Design the ring that closes one clamping point of a flexing sheet-steel pack and keeps the pack together until it is bolted up. Taking the top of the sheets as zero, a steel barrel of 28.54 ±0.01 mm stands up through them by 7.2 to 8.2 mm, with a 1.2 mm taper at its end. The ring must grip this barrel and squeeze its thin wall, to bring a bore that flares by 0.04 mm on the diameter back to size. A nut or flange then presses on the ring with 250 kN and must not touch the barrel. Below, the sheets are clamped from the far side by a 44 mm flat seat, and flex against the clamp once a turn. There is 55 mm of room across. The surroundings are damp; yearly need is 1,600.

Height comes first: 8.5 mm stands 0.3 mm above the barrel at its highest, so nut or flange always bears on the ring.

The bore is ground to 28.5 mm, 0.04 under the barrel. That holds the ring in handling and closes the flared wall. A 1 mm chamfer on the sheet side starts it on the barrel and marks which way round it goes; the outer mouth has only 0.4 mm.

The flat seat is 44 mm across, matching the far side, so the sheets are gripped out to the same diameter on both faces. Beyond it a 6 mm radius falls away to the 47 mm rim and keeps the edge from notching the top sheet. The seat carries 250 kN / 790 mm² = 316 MPa, which suits heat-treated 42CrMo4.

It is turned from bar, with seat, radius and bore in one chucking, then faced to height. The bore is ground last, with the ring clamped on its seat so that the two are square. Oil keeps off rust in store, but a turning pack flings it off. In the damp, the ring's exposed steel must get a dry, wax-type rust preventive once the pack is bolted up, renewed at inspections.

The model, in FreeCAD:

```python
"""Washer."""

from math import asin, cos, pi, sin

import FreeCAD as App
import Part
from FreeCAD import Vector

RING_D = 47
RING_H = 8.5
RIM_R = 1
SEAT_D = 44  # the flat that clamps the sheets
CROWN_R = 6  # eases the seat's edge, so that it doesn't notch the flexing sheets
CROWN_EDGE_R = 0.5
BORE_CHAMFER = 0.4
WASHER_BORE = 28.5  # ground to IT5
WASHER_LEAD_IN = 1  # starts it on the barrel, and marks the crowned side


def arc(center, radius, start, end):
    """An arc in the XZ plane, its angles measured from +z towards +x."""
    points = [center + Vector(sin(a), 0, cos(a)) * radius for a in (start, (start + end) / 2, end)]
    return Part.Arc(*points)


def crowned_disc():
    """The ring's body, upside down: the face for flange or nut on z = 0, the crowned seat for the sheets on top."""
    crown_center = Vector(SEAT_D / 2, 0, RING_H - CROWN_R)
    # the edge's arc touches the crown from inside, and the rim
    inner_r = CROWN_R - CROWN_EDGE_R
    sweep_angle = asin((RING_D / 2 - CROWN_EDGE_R - SEAT_D / 2) / inner_r)
    edge_center = crown_center + Vector(sin(sweep_angle), 0, cos(sweep_angle)) * inner_r

    crown = arc(crown_center, CROWN_R, 0, sweep_angle)
    crown_edge = arc(edge_center, CROWN_EDGE_R, sweep_angle, pi / 2)
    rim = arc(Vector(RING_D / 2 - RIM_R, 0, RIM_R), RIM_R, pi / 2, pi)
    bottom = Vector(0, 0, 0)
    top = Vector(0, 0, RING_H)
    half = [
        Part.LineSegment(top, crown.StartPoint),
        crown,
        crown_edge,
        Part.LineSegment(crown_edge.EndPoint, rim.StartPoint),
        rim,
        Part.LineSegment(rim.EndPoint, bottom),
        Part.LineSegment(bottom, top),
    ]
    face = Part.Face(Part.Wire([curve.toShape() for curve in half]))
    return face.revolve(Vector(0, 0, 0), Vector(0, 0, 1), 360)


def mouths(ring):
    """The lower and the upper edge of a ring's bore."""
    edges = [
        e for e in ring.Edges
        if isinstance(e.Curve, Part.Circle) and abs(e.Curve.Radius - WASHER_BORE / 2) < 1e-6
    ]
    return sorted(edges, key=lambda e: e.CenterOfMass.z)


washer = crowned_disc().cut(Part.makeCylinder(WASHER_BORE / 2, RING_H + 2, Vector(0, 0, -1)))
washer = washer.makeChamfer(BORE_CHAMFER, [mouths(washer)[0]])
washer = washer.makeChamfer(WASHER_LEAD_IN, [mouths(washer)[1]])

result = washer
Part.show(result)
```
